Eight cables and an air hose rise through a steel tube in the middle of a robot's turning waist. At the tube's lower mouth they need an edge that does not chafe them.

The tube's bore is 90 mm. Its lower face has a counterbore, 108 mm across and 6.5 mm deep, for your part. A flat steel ring with an 82 mm bore closes over the counterbore.

The lines lie on a circle of 27 mm radius about the tube's axis, and the thickest is 15 mm. They twist and slide as the waist turns half a turn each way, all day. Reducer grease may reach the place. One per robot, 200 a year.

The lines must touch rubber before they touch a steel edge, and the rubber must not creep round with them.

A flat ring does both. It is 108 mm outside, to fill the counterbore, and 8 mm thick. The steel ring therefore squeezes it by 1.5 mm, about a fifth, and holds it still.

The lines reach out to 27 + 7.5 = 34.5 mm. A bore of 74 mm leaves them 2.5 mm free. The squeezed rubber bulges inward and takes up part of that, but they can still slide. The rubber stands 8 mm inside the tube's bore and 4 mm inside the steel ring's.

NBR stands up to grease. The ring is cut from sheet on a steel-rule die, which costs little and suits a plain flat shape; a mould would add nothing.

The model, in CadQuery:

```python
"""Harness guide."""

import cadquery as cq

GUIDE_BORE = 74
GUIDE_T = 8
RUBBER_D = 108

result = cq.Workplane("XY").circle(RUBBER_D / 2).circle(GUIDE_BORE / 2).extrude(GUIDE_T)
```
